This half of a pair of thread snips is worn on a finger. Datum, mm: pivot at origin, x to tip, y to finger pad, z outward from the shear plane.

- Other arm: 4 mm pin, 3.8 long; rim of radius 8.3 at z 0; closes by 6°, when its stop arrives at (69, 9.8), below z 0.
- Blade, 1.1 thick: (56.2, 0.6), (72.5, −1.4), (112, 5.4), (91, 10.9), (56.2, 9). It leans 0.75° inward about x 80.6. Countersunk 2 × 5 screws at (60.5, 5.5), (77, 6.1).
- Spacer, 3 × 4 long, 26 from pivot, swings ±3° and ends the opening. It carries 7 mm washers and a 1.6 high head.
- Spring: coil 6.6 inside, 9.4 outside; 1.4 wire leg at y 4 pushes toward y. The arm is fitted over the unwound leg.
- Finger: 17 mm.
- Pad: 40 N at x 74, 100 N when shut.
- Thickness: within z 7.
- 200,000 yearly; sewing oil.

The finger, the pivot and the blade all load one piece, so I mould it in ABS, 6 mm deep with 1.9 mm walls, in a tool that opens along the pivot.

The socket is 4.25 mm for the 4 mm pin. Ahead of it, a bridge 2.7 mm thick has a slot 3.4 mm wide for the spacer; the slot's end stops the opening. The washers slide on the bridge, in a recess deep enough to keep the screw head below the outer face.

The cross rib has a 7 mm gap, so the arm drops over the unwound spring leg and picks it up when turned into line.

The blade lies in a leaning recess with 0.1 mm of play, whose back wall takes the cutting force. A ledge in line with that wall meets the other arm's stop.

The ring has an 18.5 mm bore and a section of about 4 × 4.6 mm, with edges rounded by 1.9 mm for comfort. The pad extends 4 mm to each side of the shear plane, so a squeeze doesn't roll the arm.

The part in FreeCAD (millimetres):

```python
"""Ring arm."""

import math

import FreeCAD as App
import Part
from FreeCAD import Vector

SWING = 6
DRAFT, PIN_DRAFT = 1.5, 0.6
BLADE_T = 1.1
SET = 0.75  # degrees by which each seat leans its blade's tip toward the other blade
HEEL_X, NOSE_X, TIP_X = 56.2, 91, 112
BACK_HEEL, BACK_NOSE = (HEEL_X, 9), (NOSE_X, 10.9)
EDGE_HEEL, EDGE_TIP = (72.5, -1.4), (TIP_X, 5.4)
BLADE = [(HEEL_X, 0.6, 4.4), (*EDGE_HEEL, 0.6), (*EDGE_TIP, 0.3), (TIP_X, 6.1, 0.3),
         (*BACK_NOSE, 0.6), (*BACK_HEEL, 4.4)]
SCREW_AT = [(60.5, 5.5), (77, 6.1)]
SINK_D = 4.6
ARM_T, WING_T = 6, 4
RELIEF = 0.25  # sideways, the halves bear on each other only at the rear rims and where the edges cross
REAR_R, NECK_X = 8.3, 46
SPINE = [(0, REAR_R, 0), (8, REAR_R, 40), (NECK_X, 4.5, 25), (60, 9.1, 12), (*BACK_NOSE, 1.9), (NOSE_X, 4.4, 1.9),
         (71, -1.6, 40), (NECK_X, -4.6, 60), (4, -REAR_R, 60), (0, -REAR_R, 0)]
PAD_START = (61.5, 13.1)
WING = [(88, 7, 0), (NECK_X, 2, 0), (0, 2, 0), (0, 8.1, 0), (32, 10.4, 6), (46.5, 5.7, 28), (*PAD_START, 1.2)]
FINGER_PAD = [(80, 13.1, 100), (91.3, 12.5, 1.2), (91.3, 8, 0)]
SPINE_EDGE_R, WING_EDGE_R, SMALL_EDGE_R = 1.6, 1, 0.4
FLANGE_Y, FLANGE_END_R, FLANGE_INSET = 11.1, 0.6, 0.1
FLANGE_H = WING_T  # each pad is centred on the shear plane, so that a squeeze doesn't roll the halves
LEDGE, LEDGE_W = [(6.5, RELIEF), (10.5, -2.8), (15, -2.8), (28, RELIEF)], 2
PANEL, PANEL_DEPTH = [(64, 2.8, 0.4), (71.8, 3.2, 0.4), (71.8, 7.4, 0.4), (64, 7, 0.4)], 0.3
SPOT_D = 3.6
SEAT_PLAY, SEAT_MOUTH_D = 0.1, 7
RING_AT = (-1.4, -21)
RING_BORE, RING_OD = 18.5, 26.6
RING_T, RING_EDGE_R = 4.6, 1.9  # thickness
WEB_ANGLE, WEB_SPREAD, WEB_R = 67, 63, 14
WEB_FRONT_ARC, WEB_REAR_ARC = 80, 45
WALL = 1.9
HOLLOW_Z, HOLLOW_R = ARM_T - WALL, REAR_R - WALL
HOLLOW = [(0, -HOLLOW_R, 0), (4, -HOLLOW_R, 40), (38, -3.4, 1), (38, 3.4, 1), (8, HOLLOW_R, 40), (0, HOLLOW_R, 0)]
POCKETS = [[(39.5, -2.8), (58.5, -0.7), (54.5, 3), (39.5, 3.3)],
           [(64, 2), (73.5, 1.4), (73.5, 7.7), (64, 7.2)],
           [(80.5, 3.4), (88.5, 5.6), (88.5, 8.6), (80.5, 8.2)]]
POCKET_R, FLOOR_R = 0.8, 0.5
HUB_D, COIL_SEAT_D = 6.2, 8.4
PIN_D = 4
PIN_PLAY = 0.25
CROSS_RIB_X, CROSS_RIB_T = 14, 1.4
LEG_GAP_W = 7  # in the cross rib: the arm drops over the spring's leg, still unwound
BOSS_AT = (26 * math.cos(math.radians(SWING / 2)), 26 * math.sin(math.radians(SWING / 2)))
SLOT_W, SLOT_Z, SLOT_TRAVEL = 3.4, 0.6, 2 * BOSS_AT[1]
RECESS_W, BRIDGE_L, BRIDGE_W = 7.6, 10.4, 10.8
PILOT_D = 1.65
SPACER_D = 3
SPACER_L = 4
WASHER_T = 0.5
CURVED_H = 0.2
RECESS_Z = SPACER_L - CURVED_H - WASHER_T
WIRE_D = 1.4
COIL_R = 4
COIL_PITCH = 1.5
TURNS = 2.5
LEG_Z = TURNS * COIL_PITCH / 2
COIL_PLAY = 0.5  # at each end: the wound coil leans on the hubs, and doesn't prise the arms apart
WELL_Z = LEG_Z + WIRE_D / 2 + COIL_PLAY
CROSSING_X = EDGE_HEEL[0] - EDGE_HEEL[1] * (TIP_X - EDGE_HEEL[0]) / (EDGE_TIP[1] - EDGE_HEEL[1])
BLADE_PLACE = App.Placement(Vector(0, 0, 0), App.Rotation(Vector(0, 1, 0), SET), Vector(CROSSING_X, 0, 0))
SINK_AT = [BLADE_PLACE.multVec(Vector(x, y, 0)) for x, y in SCREW_AT]


def arc(start, middle, end):
    return Part.Arc(start, middle, end).toShape()


def outline(corners, rear_r=0):
    """A closed outline with rounded corners (x, y, radius); rear_r makes its last side a half circle."""
    sides = []
    first = last = None
    for i, (x, y, radius) in enumerate(corners):
        start = end = corner = Vector(x, y, 0)
        if radius:
            back = (Vector(*corners[i - 1][:2]) - corner).normalize()
            ahead = (Vector(*corners[(i + 1) % len(corners)][:2]) - corner).normalize()
            half = back.getAngle(ahead) / 2
            start = corner + back * (radius / math.tan(half))
            middle = corner + (back + ahead).normalize() * (radius / math.sin(half) - radius)
            end = corner + ahead * (radius / math.tan(half))
        if i:
            sides.append(Part.makeLine(last, start))
        else:
            first = start
        if radius:
            sides.append(arc(start, middle, end))
        last = end
    if rear_r:
        sides.append(arc(last, Vector(-rear_r, 0, 0), first))
    else:
        sides.append(Part.makeLine(last, first))
    return sides


def inset(sides, distance):
    """The outline moved inward, side by side; a negative distance moves it outward."""
    starts = [side.valueAt(side.FirstParameter) for side in sides]
    area = sum(a.cross(b).z for a, b in zip(starts, starts[1:] + starts[:1]))
    up = Vector(0, 0, math.copysign(1, area))
    corners = []
    for i, side in enumerate(sides):
        before = up.cross(sides[i - 1].tangentAt(sides[i - 1].LastParameter))
        after = up.cross(side.tangentAt(side.FirstParameter))
        corners.append(starts[i] + (before + after) * (distance / (1 + before.dot(after))))
    moved = []
    for side, start, end in zip(sides, corners, corners[1:] + corners[:1]):
        if isinstance(side.Curve, Part.Circle):
            half = (side.FirstParameter + side.LastParameter) / 2
            middle = side.valueAt(half) + up.cross(side.tangentAt(half)) * distance
            moved.append(arc(start, middle, end))
        else:
            moved.append(Part.makeLine(start, end))
    return moved


def solid_within(faces):
    """The solid that the faces enclose, with all of them turned outward."""
    solid = Part.Solid(Part.Shell(faces))
    if solid.Volume < 0:
        solid.reverse()
    return Part.Solid(Part.Shell(solid.Faces))


def drafted(profile, z0, z1, edge_r=0, angle=DRAFT):
    """An extrusion that narrows by the draft from z0 to z1, where its edge is rounded."""
    rise = z1 - z0
    far = [side.translated(Vector(0, 0, rise))
           for side in inset(profile, abs(rise) * math.tan(math.radians(angle)))]
    faces = [Part.Face(Part.Wire(profile)), Part.Face(Part.Wire(far))]
    for near_side, far_side in zip(profile, far):
        a, b = near_side.valueAt(near_side.FirstParameter), near_side.valueAt(near_side.LastParameter)
        c, d = far_side.valueAt(far_side.FirstParameter), far_side.valueAt(far_side.LastParameter)
        if isinstance(near_side.Curve, Part.Circle):
            sweep = math.degrees(near_side.LastParameter - near_side.FirstParameter)
            faces.append(Part.makeLine(a, c).revolve(near_side.Curve.Center, near_side.Curve.Axis, sweep))
        else:
            faces.append(Part.Face(Part.makePolygon([a, b, d, c, a])))
    prism = solid_within(faces)
    if edge_r:
        rounded = prism.makeFillet(edge_r, [edge for edge in prism.Edges
                                            if all(abs(v.Z - rise) < 1e-5 for v in edge.Vertexes)])
        prism = solid_within(rounded.Faces)
    return prism.translated(Vector(0, 0, z0))


def pin(d, z0, z1, at=(0, 0), angle=PIN_DRAFT):
    """A moulded pin or boss, or the room of a cored hole."""
    end_r = d / 2 - abs(z1 - z0) * math.tan(math.radians(angle))
    if z1 > z0:
        return Part.makeCone(d / 2, end_r, z1 - z0, Vector(*at, z0))
    return Part.makeCone(end_r, d / 2, z0 - z1, Vector(*at, z1))


def flange_outline(pad):
    """The pad's outline beyond FLANGE_Y, inset, with round ends."""
    ramp_x, ramp_y, _ = WING[-2]
    ramp = (PAD_START[0] - ramp_x) / (PAD_START[1] - ramp_y)
    end_r = FLANGE_END_R + FLANGE_INSET
    *sides, nose, _, _ = outline([(ramp_x + ramp * (FLANGE_Y - ramp_y), FLANGE_Y, end_r), WING[-1], *pad[:-1],
                                  (pad[-1][0], FLANGE_Y, 0)])
    # the front end's rounding runs straight into the nose of the pad
    nose_center, nose_r = nose.Curve.Center, nose.Curve.Radius
    end_y = FLANGE_Y + end_r
    end_x = nose_center.x + math.sqrt((nose_r - end_r) ** 2 - (end_y - nose_center.y) ** 2)
    end_center = Vector(end_x, end_y, 0)
    start = nose.valueAt(nose.FirstParameter)
    outward = (end_center - nose_center).normalize()
    meeting = nose_center + outward * nose_r
    nose_middle = nose_center + ((start - nose_center).normalize() + outward).normalize() * nose_r
    end_middle = end_center + (outward + Vector(0, -1, 0)).normalize() * end_r
    end = Vector(end_x, FLANGE_Y, 0)
    sides += [arc(start, nose_middle, meeting), arc(meeting, end_middle, end),
              Part.makeLine(end, sides[0].valueAt(sides[0].FirstParameter))]
    return inset(sides, FLANGE_INSET)


def arm_body(pad):
    """The outside of an arm: spine, wing along its back, and the pad's flange, which reaches past the blades."""
    # thrust face across the whole rear end, which keeps the halves from rolling
    rear = outline([(0, 2 * REAR_R, 0), (0, -2 * REAR_R, 0), (-2 * REAR_R, -2 * REAR_R, 0),
                    (-2 * REAR_R, 2 * REAR_R, 0)])
    rim = pin(2 * REAR_R, RELIEF, 0, angle=DRAFT).common(drafted(rear, RELIEF, 0))
    return (
        drafted(outline(SPINE, REAR_R), RELIEF, ARM_T, SPINE_EDGE_R)
        .fuse(drafted(outline(WING + pad), RELIEF, WING_T, WING_EDGE_R))
        .fuse(drafted(flange_outline(pad), RELIEF, -FLANGE_H, SMALL_EDGE_R))
        .fuse(rim)
    )


def down_to_seat(profile):
    """A recess as deep as the leaning floor of the blade seat."""
    below = Part.makeBox(3 * TIP_X, TIP_X, 2 * BLADE_T, Vector(-1.5 * TIP_X, -TIP_X / 2, -BLADE_T))
    below.Placement = BLADE_PLACE
    return Part.Face(Part.Wire(profile)).extrude(Vector(0, 0, 2 * BLADE_T)).common(below)


def rib_corner(a, b, x):
    """The corner of the spring chamber where its side from a to b meets the cross rib."""
    return x, a[1] + (b[1] - a[1]) * (x - a[0]) / (b[0] - a[0]), POCKET_R


def arm_hollows(groove_w):
    """What is cored from an arm's inner face: spring chamber, pockets, blade seat and pilot holes."""
    rear_x, front_x = CROSS_RIB_X - CROSS_RIB_T / 2, CROSS_RIB_X + CROSS_RIB_T / 2
    rear = outline([*HOLLOW[:2], rib_corner(HOLLOW[1], HOLLOW[2], rear_x),
                    rib_corner(HOLLOW[3], HOLLOW[4], rear_x), *HOLLOW[4:]], HOLLOW_R)
    front = outline([rib_corner(HOLLOW[1], HOLLOW[2], front_x), *HOLLOW[2:4],
                     rib_corner(HOLLOW[3], HOLLOW[4], front_x)])
    return [
        drafted(rear, 0, HOLLOW_Z, FLOOR_R).cut(pin(COIL_SEAT_D, HOLLOW_Z, WELL_Z)),  # seat of the coil
        drafted(front, 0, HOLLOW_Z, FLOOR_R),
        *(drafted(outline([(x, y, POCKET_R) for x, y in pocket]), 0, HOLLOW_Z, FLOOR_R) for pocket in POCKETS),
        # groove for the spring's leg
        Part.makeBox(2 * CROSS_RIB_T, groove_w, WELL_Z,
                     Vector(CROSS_RIB_X - CROSS_RIB_T, COIL_R + WIRE_D / 2 - groove_w, 0)),
        down_to_seat(inset(outline(BLADE), -SEAT_PLAY)),
        *(pin(PILOT_D, 0, ARM_T - PANEL_DEPTH, at) for at in SCREW_AT),
        # lead-ins, which clear the screws' heads
        *(Part.makeCone(SINK_D / 2 + SEAT_PLAY, SEAT_PLAY, SINK_D / 2, at) for at in SINK_AT),
    ]


def face_recesses():
    """The sunk panel between the blade screws, and the spot round the end of each."""
    floor = ARM_T - PANEL_DEPTH
    return [drafted(outline(PANEL), ARM_T, floor), *(pin(SPOT_D, ARM_T, floor, at) for at in SCREW_AT)]


def polar(center, r, angle):
    return Vector(center[0] + r * math.cos(math.radians(angle)), center[1] + r * math.sin(math.radians(angle)), 0)


def finger_ring():
    front, rear = WEB_ANGLE - WEB_SPREAD, WEB_ANGLE + WEB_SPREAD
    front_center = polar(RING_AT, RING_OD / 2 + WEB_R, front)
    rear_center = polar(RING_AT, RING_OD / 2 + WEB_R, rear)
    front_end = polar(front_center, WEB_R, front + 180 - WEB_FRONT_ARC)
    rear_end = polar(rear_center, WEB_R, rear + 180 + WEB_REAR_ARC)
    rim_start = polar(RING_AT, RING_OD / 2, rear)
    rim_end = polar(RING_AT, RING_OD / 2, front)
    inner_corner = Vector(front_end.x, 0, 0)
    profile = Part.Wire([
        arc(rim_start, polar(RING_AT, RING_OD / 2, WEB_ANGLE + 180), rim_end),
        arc(rim_end, polar(front_center, WEB_R, front + 180 - WEB_FRONT_ARC / 2), front_end),
        Part.makeLine(front_end, inner_corner),
        Part.makeLine(inner_corner, rear_end),
        arc(rear_end, polar(rear_center, WEB_R, rear + 180 + WEB_REAR_ARC / 2), rim_start),
    ])
    ring = Part.Face(profile).extrude(Vector(0, 0, RING_T))
    ring = ring.cut(Part.makeCylinder(RING_BORE / 2, RING_T, Vector(*RING_AT, 0)))
    ring = ring.makeFillet(RING_EDGE_R, [edge for edge in ring.Edges if isinstance(edge.Curve, Part.Circle)])
    return ring.translated(Vector(0, 0, ARM_T - RING_T))


def stop_ledge():
    """The thumb arm's bump stops on this ledge."""
    along = (Vector(*BACK_NOSE) - Vector(*BACK_HEEL)).normalize()
    normal = along.cross(Vector(0, 0, 1))
    seat_wall = Vector(*BACK_HEEL) - normal * SEAT_PLAY
    points = [seat_wall + along * x + Vector(0, 0, z) for x, z in LEDGE]
    return Part.Face(Part.makePolygon([*points, points[0]])).extrude(normal * -LEDGE_W)


def slot_outline(y, width):
    """A slot across the arm, as long as the travel between the centres of its ends."""
    x, r = BOSS_AT[0], width / 2
    y0, y1 = y - SLOT_TRAVEL / 2, y + SLOT_TRAVEL / 2
    return [
        Part.makeLine(Vector(x + r, y0, 0), Vector(x + r, y1, 0)),
        arc(Vector(x + r, y1, 0), Vector(x, y1 + r, 0), Vector(x - r, y1, 0)),
        Part.makeLine(Vector(x - r, y1, 0), Vector(x - r, y0, 0)),
        arc(Vector(x - r, y0, 0), Vector(x, y0 - r, 0), Vector(x + r, y0, 0)),
    ]


def travel_slot():
    """Recess for the washers, and slot for the spacer, which meets its end at the open stop."""
    recess = slot_outline(0, RECESS_W)
    slot = slot_outline((SLOT_W - SPACER_D) / 2, SLOT_W)
    return [drafted(recess, ARM_T, RECESS_Z), drafted(slot, SLOT_Z, RECESS_Z, angle=-PIN_DRAFT)]


def seat_mouth():
    """Ends the seat's thin wall on a blunt land."""
    return down_to_seat([Part.makeCircle(SEAT_MOUTH_D / 2, Vector(*EDGE_HEEL, 0))])


bridge = outline([(BOSS_AT[0] - BRIDGE_L / 2, -BRIDGE_W / 2, 0), (BOSS_AT[0] + BRIDGE_L / 2, -BRIDGE_W / 2, 0),
                  (BOSS_AT[0] + BRIDGE_L / 2, BRIDGE_W / 2, 0), (BOSS_AT[0] - BRIDGE_L / 2, BRIDGE_W / 2, 0)])

arm = arm_body(FINGER_PAD).fuse(finger_ring()).fuse(stop_ledge())
for hollow in [*arm_hollows(LEG_GAP_W), *face_recesses(), seat_mouth()]:
    arm = arm.cut(hollow)
# Hub and pivot socket
arm = arm.fuse(pin(HUB_D, WELL_Z, RELIEF)).cut(pin(PIN_D + PIN_PLAY, 0, HOLLOW_Z))
# Slotted bridge for the retaining screw
arm = arm.fuse(drafted(bridge, HOLLOW_Z, SLOT_Z))
for room in travel_slot():
    arm = arm.cut(room)

result = arm.removeSplitter()
Part.show(result)
```
